Please design the link between a robot's wrist and its palm. Measure from the wrist's centre.

The wrist's last joint turns about a fore-aft axis. Its output face is 23 mm ahead of the centre and has a 10 mm spigot, 2 mm high, eight M2 threads on a 24 mm circle, and a 2.5 mm dowel on that circle, straight below the axis and midway between two of the evenly spaced threads. Behind that face, the joint fills a cylinder of 23 mm radius about the same axis; on one side it is squared off 25.5 mm from the axis, with corners 23 mm above and below.

The palm's top face lies 39 mm below the centre. It has a 16 mm spigot, 2 mm high, four M3 threads on a 28 mm circle (ahead, behind and to each side) and a 9 mm hole in the middle, through which a lead passes with its grommet.

The hand rolls ±30 degrees with up to 4.8 N m and carries 1 kg, 100 mm below the centre. If the hand is blocked, the forearm can twist this link about the vertical with 36 N m. Twenty a year, used indoors.

The joint's output faces forward and the palm lies below, so the shortest link is an angle: an ear on the output and a base on the palm.

The blocked hand decides its section. The neck of the ear is 26 mm wide and 6 mm thick. Twisted by 36 N m, it sees about 130 MPa of shear, equal to some 230 MPa in tension. 6061 yields near 275, which leaves little, so the bracket is milled from 7075, which yields near 500. The inner corner has a 4.2 mm radius.

The base is 4 mm thick and its top lies 35 mm below the centre, 12 mm clear of the joint's round part, so that its square corners still pass when the hand rolls 30 degrees. Its four M3 screws are countersunk, so nothing stands up toward the joint. In the ear, the M2 heads are sunk 2.3 mm and lie below the surface. Bores for both spigots centre the hand, and the dowel sets its angle.

The part in build123d (millimetres):

```python
"""Hand bracket. Origin, as for the palm: the wrist's centre."""

from types import SimpleNamespace
from build123d import *

CLEAR = {2: 2.4, 2.5: 2.9, 3: 3.4, 4: 4.5, 5: 5.5, 6: 6.6, 8: 9}
COUNTERBORE = {2: 4.3, 2.5: 5, 3: 6, 4: 8, 5: 9.5, 6: 11, 8: 14}
SUNK_HEAD = 2.24  # times the thread's diameter
LEAD_IN = 0.4
GRIP = 0.02  # play of the dowel in its hole


def module_sizes(**given):
    """A module's sizes. Its mounting face is z = 0, its output points to +z; the z_ sizes follow the stack to the rear."""
    m = SimpleNamespace(**given)
    m.dowel, m.pitch_d = max(m.screw, 2.5), 2.54 * m.gear
    m.stretch = BRAKE_L - WINDING if m.brake and m.brake.nose > m.motor[2] else 0  # for a brake too wide to nest in the rotor
    m.z_bearing = -LIP - m.cross[2]
    m.z_joint = m.z_bearing + 1  # the outer ring stands 1 proud of its housing and centres the circular spline
    m.z_cup = m.z_bearing - m.disc
    m.z_gear = m.z_cup - m.gear_l
    m.z_motor = m.z_gear + 1
    m.z_spring = m.z_gear - SHIELD_LIP - SPRING_H
    m.z_front_bearing = m.z_spring - ROTOR_BEARING_W
    m.z_rotor = m.z_front_bearing - COLLAR_L
    m.z_stack = m.z_gear - SHIELD_T - AIR_GAP - WINDING
    m.z_stack_end = m.z_stack - m.stack
    m.z_wall = m.z_stack_end - WINDING - AIR_GAP - m.stretch
    m.z_back = m.z_wall - ROTOR_BEARING_W - 1
    m.z_board = m.z_back - BOARD_LIFT
    m.z_motor_ring = m.z_board + SENSOR_H + m.encoder.gap  # the faces that the two sensors read, one on each side of the board
    m.z_output_ring = m.z_board - BOARD_T - SENSOR_H - m.encoder.gap
    m.z_end = m.z_board - BOARD_T - BOARD_ROOM - COVER_T
    return m


LIP = 2
SPIGOT_H = 2
SHIELD_T = 1.5
WINDING = 2.5
AIR_GAP = 0.5
ROTOR_BEARING_W = 4
SHIELD_LIP = 0.8
SPRING_H = 0.4
COLLAR_L = 0.3
BOARD_LIFT = 3
BOARD_T = 1.2
BOARD_ROOM = 3.3
COVER_T = 1.5
SENSOR_H = 0.9
BRAKE_L = 8
SMALL_ENCODER = SimpleNamespace(bore=9.5, d=24, pairs=16, sensor=8.19, gap=0.6)
SMALL_BOARD = SimpleNamespace(name="small", d=38, hole=7.6, pcd=32, screws=2, pads=(16.4,), plug=(0, 17.5, 0, 1.2), lead=(2, 0, 0), bus=(15, 0),
                              window=[(30, -5), (30, 5), (11.6, 5, 1.6), (11.6, -5, 1.6)])
SMALL = dict(family="small", variant=None, tube=(7, 4), bush=8, disc=1.5, cup_pilot=(9, 3), spring=(1.2, 0.15, 3, 10), rotor_bearing=(10, 15), ratio=100, brake=None,
             encoder=SMALL_ENCODER, wire=0.5, out_step=22.5)
M43 = module_sizes(**SMALL, d=43, case_pcd=38, pilot=33, head=29, seal=28, out_pcd=24, cross=(20, 31, 5), gear=11, gear_l=9.5, teeth_w=4, cup_pcd=13.5, cup_screws=4,
                   motor=(32, 20, 14), flange_l=11, body=42, cover=42, way=(13.6, -45, 3), board=SMALL_BOARD,
                   screw=2, case_screws=4, spigot=10, wall=4, nose=7, thread=5, tie=20, cup_screw=2, cup_screw_l=12, cup_pins=(2, 2.5, 12, 13.5), stack=6,
                   motor_nm=0.05, gear_nm=(3.5, 6, 7.7), rated=2.4, peak=4.8)
WRIST_WAY_D = 9
CROSS_FACE = 23
HAND_BASE_Z = -35
HAND_BRACKET_T = 4
HAND_DISC_D = 40
PALM_PCD = 28
HAND_EAR_T, HAND_NECK_W, HAND_GRIP = 6, 26, 3.7
PALM_SPIGOT = 16
PALM_Z = HAND_BASE_Z - HAND_BRACKET_T
DOWN = (Align.CENTER, Align.CENTER, Align.MAX)
HERE, FLIP = Location(), Rot(180, 0, 0)
REAMED = []


def frame(origin, z, x):
    return Plane(origin, x_dir=x, z_dir=z).location


def ring(pcd, count, z=0, start=None, face=HERE, on=HERE):
    """Places on a bolt circle; the first lies half a pitch off x unless start is given."""
    first = 180 / count if start is None else start
    return [on * Rot(0, 0, first + k * 360 / count) * Pos(pcd / 2, 0, z) * face for k in range(count)]


def outline(corners):
    """A face from corners (u, v) or (u, v, radius)."""
    face = Face(Wire.make_polygon([(c[0], c[1], 0) for c in corners]))
    for u, v, radius in (c for c in corners if len(c) > 2):
        face = face.fillet_2d(radius, [face.vertices().sort_by_distance((u, v, 0))[0]])
    return face if face.normal_at().Z > 0 else -face


def keyhole(d, width, length, blend, end=0):
    """A disc about the origin with a neck that runs to v = length."""
    with BuildSketch() as shape:
        Circle(d / 2)
        with Locations((0, length / 2)):
            Rectangle(width, abs(length))
        if blend:
            fillet([v for v in shape.vertices() if abs(abs(v.X) - width / 2) < 1e-3 and abs(v.Y - length) > 1e-3], blend)
        if end:
            fillet([v for v in shape.vertices() if abs(v.Y - length) < 1e-3], end)
    return shape.sketch.face()


def prism(face, axis, start, end, mode=Mode.ADD):
    """Extrudes a face drawn in (y, z), (x, z) or (x, y) along axis "x", "y" or "z"."""
    plane, way = {"x": (Plane.YZ.offset(start), (1, 0, 0)), "y": (Plane.XZ.offset(-start), (0, 1, 0)), "z": (Plane.XY.offset(start), (0, 0, 1))}[axis]
    extrude(plane * face, amount=end - start, dir=way, mode=mode)


def turned(corners, on=HERE, mode=Mode.ADD):
    """Revolves corners (diameter, z) or (diameter, z, chamfer) about z."""
    points = []
    for before, corner, after in zip(corners[-1:] + corners[:-1], corners, corners[1:] + corners[:1]):
        at = Vector(corner[0] / 2, 0, corner[1])
        points += [at + (Vector(n[0] / 2, 0, n[1]) - at).normalized() * corner[2] for n in (before, after)] if len(corner) > 2 else [at]
    add(on * revolve(Face(Wire.make_polygon(points)), Axis.Z, mode=Mode.PRIVATE), mode=mode)


def drilled(mouths, d, depth):
    """Holes that run along -z of each mouth."""
    with Locations(*mouths):
        Cylinder(d / 2, depth, align=DOWN, mode=Mode.SUBTRACT)


def lifted(mouths, by):
    return [mouth * Pos(0, 0, by) for mouth in mouths]


def bored(mouth, d, depth):
    """A seat with a lead-in."""
    turned([(0, 0), (d + 2 * LEAD_IN, 0), (d, -LEAD_IN), (d, -depth), (0, -depth)], mouth, Mode.SUBTRACT)


def reamed(mouths, d, depth):
    REAMED.extend((mouth, d, depth) for mouth in mouths)
    drilled(mouths, d, depth)


def screw_holes(seats, size, grip, sunk=0):
    """Clearance holes below the seats of cap screws, and counterbores above them."""
    drilled(seats, CLEAR[size], grip)
    if sunk:
        drilled(lifted(seats, sunk), COUNTERBORE[size], sunk)


def countersunk(mouths, size, depth):
    head, hole = SUNK_HEAD * size + 0.1, CLEAR[size]
    for mouth in mouths:
        turned([(0, 3), (head, 3), (head, 0.05), (hole, 0.05 + (hole - head) / 2), (hole, -depth), (0, -depth)], mouth, Mode.SUBTRACT)


def output_screws(m, z=0, on=HERE, rows=(1,)):
    """An output has four places for dowels, and a row of screws on both sides of each."""
    return [ring(m.out_pcd, 4, z, side * row * m.out_step, on=on)[k] for row in rows for k in range(4) for side in (-1, 1)]


def output_holes(m, face, thick, grip, pins=1, centre=None, pin_depth=None, rows=(1,)):
    """Where a link bolts to a module's output: the bore for its spigot, the screw holes, and dowel holes between them."""
    bored(face * FLIP, m.spigot, centre or thick)
    screw_holes(output_screws(m, grip, face, rows), m.screw, grip, thick - grip)
    reamed(ring(m.out_pcd, pins, 0, 0, FLIP, face), m.dowel + GRIP, pin_depth or thick)


def forward(y):
    return frame((0, -y, 0), (0, -1, 0), (0, 0, -1))


CROSS_OUT = forward(CROSS_FACE)

front, back = -CROSS_FACE - HAND_EAR_T, -CROSS_FACE
with BuildPart() as bracket:
    prism(keyhole(HAND_DISC_D - 2, HAND_NECK_W, PALM_Z, 10), "y", front, back)
    prism(keyhole(HAND_DISC_D, HAND_NECK_W, front, 7), "z", PALM_Z, HAND_BASE_Z)
    prism(outline([(front, PALM_Z), (0, PALM_Z), (0, HAND_BASE_Z), (back, HAND_BASE_Z, 4.2), (back, 0), (front, 0)]), "x", -HAND_NECK_W / 2, HAND_NECK_W / 2)
    output_holes(M43, CROSS_OUT, HAND_EAR_T, HAND_GRIP, centre=SPIGOT_H + 0.5)
    countersunk(ring(PALM_PCD, 4, HAND_BASE_Z, 0), 3, HAND_BRACKET_T)
    drilled([Pos(0, 0, HAND_BASE_Z)], WRIST_WAY_D, HAND_BRACKET_T)
    bored(Pos(0, 0, PALM_Z) * FLIP, PALM_SPIGOT, SPIGOT_H + 0.3)

result = bracket.part
```
